- Keeps glass dust off the rails and screw of a cross axis. Each axis has one above and an identical one below, turned half round; 240 a year.
- Datum: the axis's mounting face (distance out), screw level (height) and mid-length.
- Aluminium body: 1,014 mm long, top at 60 mm, reaching 49 mm out. End plates add 12 mm at each end.
- A saddle runs inside at 1,000 mm/s, top at 59 mm. Its arm, 34 to 46 mm high, passes out through the front along the whole length.
- A fixed front strip below the arm has its face 93 mm out.
- Three switches stand on the upper cover, 30.75 mm out, at −368, −311 and +468 mm. Each has two M3 screws 28 mm apart, which go on into the body.

The cover bridges from the body out over the moving saddle, and must leave a slot for the arm. One L-shaped sheet does both: 85 mm deep on top, with a lip at the front that comes down to 48 mm, 2 mm above the arm. The lip stiffens the free edge and lines up with the strip's face.

It is 1.5 mm 5052, laser cut, bent and anodised. This alloy takes a tight bend, and it grows with the aluminium body under it. Lying flat on the body at 60 mm, it clears the saddle by 1 mm.

The length is 1,038 mm, so both end plates are covered too. Five M4 screws at 215 mm pitch hold it. Six M3 clearance holes let the switch screws through; they stay unused in the lower cover, which keeps it to one part.

The part in build123d (millimetres):

```python
"""X side cover."""

import math
from functools import cache
from itertools import product as combinations
from build123d import *

UP = (0, 0, 1)
CUT = Mode.SUBTRACT
STANDING = (Align.CENTER, Align.CENTER, Align.MIN)


def pm(half, middle=0):
    """The two places at half to each side of middle."""
    return middle - half, middle + half


def row(pitch, count, middle=0):
    return tuple(middle + pitch * (k - (count - 1) / 2) for k in range(count))


def grid(xs, ys, zs):
    """All points of these coordinates, each a number or several."""
    return list(combinations(*(v if isinstance(v, (tuple, list)) else (v,) for v in (xs, ys, zs))))


CLEARANCE = {3: 3.4, 4: 4.5, 5: 5.5, 6: 6.6, 8: 9, 10: 11}
THIN = 1.5
BUFFER_L = 20
OVERRUN = {"X": 20, "Y": 20, "Z": 6}  # from the end of the range to the buffer; from full speed the motors stop in 16, 13 and 2
SWITCH_HOLES = pm(14)
FLAG_REACH = 70
FLAG_L = 30
LIMIT = FLAG_L / 2 + 2  # a limit switch trips 2 past the end of the range, and stays covered into the buffer
TABLE_X = 200
FIXTURE_W = 300
HEAD_X, SPINDLE_X, STATION_X = -165, 40, -62  # spindle and camera from the head's middle
X_REACH = TABLE_X + FIXTURE_W / 2
X_RANGE = (-X_REACH - SPINDLE_X - HEAD_X, X_REACH - STATION_X - HEAD_X)  # bit and camera each cover both fixtures
SADDLE_X = HEAD_X - 100  # the saddle trails the head, which leaves room for the motor at the right
X_SADDLE_HALF = 66
X_BODY_L = X_RANGE[1] - X_RANGE[0] + 2 * (X_SADDLE_HALF + OVERRUN["X"] + BUFFER_L)
X_BODY_MID = SADDLE_X + sum(X_RANGE) / 2
X_BODY_HALF = 60
X_END_T, X_END_H = 12, 88
X_FACE = 100
X_RIB = 40
X_RIB_T = 12
X_COVER_SCREWS = grid(row(215, 5), -20, X_BODY_HALF)
X_FLAG = -50  # from the head's middle
X_SWITCHES = tuple(HEAD_X + X_FLAG + x - X_BODY_MID for x in (X_RANGE[0] - LIMIT, X_RANGE[0] + 40, X_RANGE[1] + LIMIT))
X_SWITCH_W = X_FACE - FLAG_REACH + THIN / 2


def rod(points, way, d, length, mode=Mode.ADD):
    with Locations(*[Location(Plane(p, z_dir=way)) for p in points]):
        Cylinder(d / 2, length, align=STANDING, mode=mode)


def drill(points, way, d, depth):
    rod(points, way, d, depth, CUT)


def clear(points, way, m, depth):
    drill(points, way, CLEARANCE[m], depth)


def trace(line, t, inset):
    """Draws a sheet's line with its bends, inset to the left, and gives its two ends. A third number is a bend's outer radius."""
    points = [Vector(p[:2]) for p in line]
    ways = [(b - a).normalized() for a, b in zip(points, points[1:])]
    lefts = [Vector(-w.Y, w.X) * inset for w in ways]
    start = last = points[0] + lefts[0]
    for k in range(1, len(points) - 1):
        turn = math.atan2(ways[k - 1].cross(ways[k]).Z, ways[k - 1].dot(ways[k]))
        radius = (line[k][2] if len(line[k]) > 2 else 2 * t) - t * (turn < 0)
        reach = radius * math.tan(abs(turn) / 2)
        a, b = points[k] - ways[k - 1] * reach + lefts[k - 1], points[k] + ways[k] * reach + lefts[k]
        if inset < radius or turn < 0:
            Line(last, a)
            TangentArc(a, b, tangent=ways[k - 1])
        else:  # further in than the bend's centre the line has a corner
            b = points[k] + (lefts[k - 1] + lefts[k]) / (1 + math.cos(turn))
            Line(last, b)
        last = b
    Line(last, points[-1] + lefts[-1])
    return start, points[-1] + lefts[-1]


def bent(plane, line, t, span, insets=None, mode=Mode.ADD):
    """Sheet of thickness t to the left of a line on a plane, over a span along the plane's normal."""
    with BuildSketch(plane.offset(min(span))) as section:
        with BuildLine():
            near, far = (trace(line, t, inset) for inset in insets or (0, t))
            Line(near[0], far[0])
            Line(near[1], far[1])
        make_face()
    extrude(section.sketch, abs(span[1] - span[0]), dir=plane.z_dir, mode=mode)


@cache
def make_x_side_cover():
    top = X_BODY_HALF + THIN
    with BuildPart() as cover:
        bent(Plane.YZ, [(-8, top), (-X_END_H - 5, top), (-X_END_H - 5, X_RIB + X_RIB_T / 2 + 2)], THIN, pm(X_BODY_L / 2 + X_END_T))
        clear(X_COVER_SCREWS, UP, 4, THIN)
        clear([(x + dx, -X_SWITCH_W, X_BODY_HALF) for x in X_SWITCHES for dx in SWITCH_HOLES], UP, 3, THIN)
    return cover.part


result = make_x_side_cover()
```
